Two spray guns hang on a rail below a robot's wrist shaft. At each end, one part has to join shaft and rail and pass on the tilting torque. Datum: the shaft's end face, on its axis, y outward.

- The rail runs parallel, 100 mm below, and ends in the same plane.
- Shaft and rail each offer a spigot, 21.47 mm across and 22 mm long, fixed with retaining compound, with a 6 mm cross hole 11 mm from the datum plane, square to the plane of both axes.
- Tilting torque: 60 N m at peak, shared by the two ends.
- This part also meets a rubber ring of 29 mm bore round the shaft, which ends the sliding stroke.
- Reach beyond the datum plane: at most 100 mm.
- Overspray must wipe off. 40 a year.

One bent tube does this without a joint or a ledge for paint. I take 25 x 2 mm tube in 6061, bent to a 50 mm centre-line radius, twice its diameter; a half circle of that radius spans exactly 100 mm. It is bent in the softer T4 state and then aged to T6.

Straight legs of 25 mm hold the 22 mm spigots clear of the curve. The whole part reaches 25 + 50 + 12.5 = 87.5 mm.

Drawn tube isn't round enough for a fit, so both ends are reamed to 21.5 mm, 24 mm deep. That leaves 1.75 mm of wall. Spring pins of 6 mm through both walls carry the torque: 30 N m over 23.25 mm is 1.3 kN a wall, or 123 MPa on 6 x 1.75 mm, which T6 bears. Plating gives it a smooth skin.

The part in FreeCAD (millimetres):

```python
"""U-bend."""

import FreeCAD as App
import Part
from FreeCAD import Vector

RAIL_D = 25
RAIL_WALL = 2
RAIL_DROP = 100
BEND_LEG = 25
PLUG_L = 22
PLUG_BORE = 21.5  # the tubes' ends are reamed
BAR_PIN_D = 6
BACK, FAR = Vector(-1, 0, 0), Vector(0, 1, 0)


def drilled(at, way, d, depth):
    """depth: needed at full diameter; the cut goes 1 mm deeper, and then comes the drill's point."""
    shank = Part.makeCylinder(d / 2, depth + 3, at - way * 2, way)
    point = Part.makeCone(d / 2, 0, 0.3 * d, at + way * (depth + 1), way)
    return shank.fuse(point)


PIN_IN = PLUG_L / 2
BEND_HOLES = [drilled(Vector(RAIL_D / 2, PIN_IN, z), BACK, BAR_PIN_D, RAIL_D) for z in (0, -RAIL_DROP)]
BEND_BORES = [drilled(Vector(0, 0, z), FAR, PLUG_BORE, PLUG_L + 1) for z in (0, -RAIL_DROP)]

outer, inner = (
    Part.Face(Part.Wire(Part.makeCircle(r, Vector(0, 0, 0), FAR)))
    for r in (RAIL_D / 2, RAIL_D / 2 - RAIL_WALL)
)
ring = outer.cut(inner).Faces[0]

leg = ring.extrude(FAR * BEND_LEG)
low_leg = leg.translated(Vector(0, 0, -RAIL_DROP))
arc = ring.translated(FAR * BEND_LEG).revolve(Vector(0, BEND_LEG, -RAIL_DROP / 2), BACK, 180)

bend = leg.multiFuse([arc, low_leg]).removeSplitter()
bend = bend.cut(BEND_BORES + BEND_HOLES)

result = bend
Part.show(result)
```
